In a robot's shoulder, the input hub of a strain wave gear sits on a motor shaft and must not creep along it. This part holds it there.

- Shaft: 14 mm diameter, with an M5 thread in its end.
- Hub: 14 mm bore, 24 mm outside, with a 5 mm wide keyway that is open at both ends and reaches 9.2 mm from the axis; it rests on a shoulder of the shaft below and stands 0.5 mm proud of the shaft's end.
- The gear pushes the hub along the shaft with up to about 120 N, either way.
- Speed: up to 5,100 rpm, in grease.
- Above the hub's end there is 12 mm of free height.
- A fitter must be able to remove it through a 40 mm opening, to free the motor.
- 1,200 are needed each year.

Because the hub stands 0.5 mm proud, a disc across the shaft's end presses on the hub alone and clamps it against the shaft's shoulder. One M5 screw does the pulling.

The disc is 20 mm across, so it overlaps the hub's face by 3 mm round the 14 mm bore, save across the keyway, where 0.5 to 0.8 mm is left, and it passes the 40 mm service opening easily. It is 4 mm thick. A countersunk head takes up 2.85 mm of that and leaves 1.15 mm of straight hole beneath. The head lies flush and centres the disc, which matters at 5,100 rpm.

It is a plain round piece, so it is turned complete from free-cutting bar, with 0.3 mm chamfers on the rim, and blackened. Grease protects it from then on.

CAD program (build123d, mm):

```python
"""Shoulder washer."""

import math
from types import SimpleNamespace as Sizes
from build123d import *

def polar(r, angle, about=(0, 0)):
    return about[0] + r * math.cos(math.radians(angle)), about[1] + r * math.sin(math.radians(angle))


def circle_of(pcd, count, start=0):
    return [polar(pcd / 2, start + 360 * k / count) for k in range(count)]


LEAD_IN = 0.5
CLEAR = {3: 3.4, 4: 4.5, 5: 5.5, 6: 6.6, 8: 9}
COUNTERSINK = {3: 6.72, 4: 8.96, 5: 11.2}  # ISO 10642 heads
MOTOR200 = Sizes(side=60, corner=76, length=68, tail=20, spigot=50, shaft=14, collar=17, collar_h=12, shaft_h=30, drum=32, key=5, key_l=12, key_at=22, end_screw=5, washer=20, wall=3,
                 holes=circle_of(70, 4, 45), sockets=[(8, -46), (8, -60)])
WASHER_T = 4


def half_section(*corners):
    """The sketch of a round piece, from its corners as (diameter, z)."""
    with BuildSketch(Plane.XZ) as sketch:
        with BuildLine():
            Polyline(*[(d / 2, z) for d, z in corners], close=True)
        make_face()
    return sketch.sketch


def tube_section(outside, inside, height, c=LEAD_IN):
    return ([(outside - 2 * c, 0), (outside, c), (outside, height - c), (outside - 2 * c, height)],
            [(inside + 2 * c, height), (inside, height - c), (inside, c), (inside + 2 * c, 0)])


def washer_section(outside, screw, thick):
    head, hole = COUNTERSINK[screw], CLEAR[screw]
    return tube_section(outside, hole, thick, 0.3)[0], [(head, thick), (hole, thick - (head - hole) / 2), (hole, 0)]


outside = MOTOR200.washer
screw = MOTOR200.end_screw
thick = WASHER_T

with BuildPart() as washer:
    revolve(half_section(*sum(washer_section(outside, screw, thick), [])), Axis.Z)

result = washer.part
```
